The robot's wheels are bare rims with bolts and a nut in view. Each needs a cover that keeps fingers out and shows bystanders, from the side, that the wheel is turning.

Take the outer face of the rim's flange as zero. The flange is 352 mm across, and the tyre's bulge stands 11 mm outside zero. Beside the flange the tyre's wall is 356.5 mm across at zero and widens outward. The end of the axle, with an M6 thread, lies 14 mm inside. Round it a nut reaches out to 16 mm inside zero, and bolt heads to 17, within a radius of 51 mm. The tyre's valve is behind the cover, so it has to come off for pumping.

It turns at 56 rpm and gets knocks from shoes and trolleys. Twenty a year.

A light, round cover in small numbers suits vacuum forming: 3 mm black ABS over one tool, then routed.

The disc is 352 mm across and rests on the rim's flange, flush with its edge. At 356 mm it would come within 0.25 mm of the tyre's wall, and the screw has 0.3 mm of play in its hole, so the edge could chafe the rubber. At 352 mm the gap is 2.25 mm, and 1.95 mm with that play taken up. Its middle is dished 16 mm, down to the axle's end, so a single M6 screw through a 6.6 mm hole holds it and the valve is one screw away. The dish's floor is flat to a radius of about 68 mm and clears the nut by 2 mm and the bolt heads by 3. Its wall slopes up between radii of 68 and 80, which lets the sheet draw and come off the tool.

The face is crowned by 2 mm and stands 5 mm outside the flange. The tyre stands 6 mm further out and meets a wall first.

Ten radial slots, 54 mm long, are dark gaps in a black disc, with a black rim behind, and bystanders would hardly see them alone. So white marks make the turning visible: after routing, a strip of white adhesive film, 20 x 54 mm, is stuck on the face midway between each two slots, its length along the radius. The slots show where the strips go. At 6 mm the slots are too narrow for a finger.

The model, in build123d, leaves out the film, which has no thickness to speak of:

```python
"""Wheel disc. z runs outward from the middle of the rim's width; the brief's zero, the flange's outer face, is at z = 31."""

from build123d import *

CLEAR = {3: 3.4, 4: 4.5, 5: 5.5, 6: 6.6, 8: 9}  # clearance holes, ISO 273 medium
RIM_W = 62
DISC_R, DISH_R, DISH_DEPTH, DISC_CROWN = 176, 80, 16, 2  # flush with the rim's flange, which keeps the edge off the tyre
MARKS, MARK_R0, MARK_R1, MARK_W = 10, 108, 162, 6  # routed through the formed disc, too narrow for a finger; a strip of white film, 20 x 54, goes midway between each two
WALL = 3


def sheet_section(points, t, r):
    """The section of sheet t thick, bent to inner radius r, along the corners of its middle line."""
    corners = [Vector(*p) for p in points]
    ways = [(b - a).normalized() for a, b in zip(corners, corners[1:])]
    lefts = [Vector(-w.Y, w.X) for w in ways]
    mitres = [lefts[0], *[(a + b) / (1 + a.dot(b)) for a, b in zip(lefts, lefts[1:])], lefts[-1]]
    turns = [0, *[a.cross(b).Z for a, b in zip(ways, ways[1:])], 0]
    outline = [(c + m * side * t / 2, (r if turn * side > 0 else r + t) if turn else 0) for side in (1, -1) for c, m, turn in list(zip(corners, mitres, turns))[::side]]
    face = Face(Wire.make_polygon([c for c, _ in outline]))
    for corner, radius in outline:
        if radius:
            face = face.fillet_2d(radius, [face.vertices().sort_by_distance(corner)[0]])
    return face


DISC_SEAT = RIM_W / 2  # the disc's edge lies on the rim's flange
DISH_FLOOR = DISC_SEAT + DISC_CROWN - DISH_DEPTH


def disc_line(reach=DISC_R):
    """Corners of the middle line of the disc's wall."""
    z = WALL / 2
    return [(0, DISH_FLOOR + z), (DISH_R - 12, DISH_FLOOR + z), (DISH_R, DISC_SEAT + DISC_CROWN + z), (MARK_R1 + 3, DISC_SEAT + DISC_CROWN + z), (MARK_R1 + 9, DISC_SEAT + z), (reach, DISC_SEAT + z)]


def disc_cuts():
    with BuildSketch(mode=Mode.PRIVATE) as cuts:
        Circle(CLEAR[6] / 2)
        with PolarLocations((MARK_R0 + MARK_R1) / 2, MARKS, 90):
            SlotOverall(MARK_R1 - MARK_R0, MARK_W)
    return cuts.sketch


with BuildPart() as disc:
    revolve(Plane.XZ * sheet_section(disc_line(), WALL, 3), axis=Axis.Z)
    extrude(disc_cuts(), amount=50, dir=(0, 0, 1), mode=Mode.SUBTRACT)

result = disc.part
```
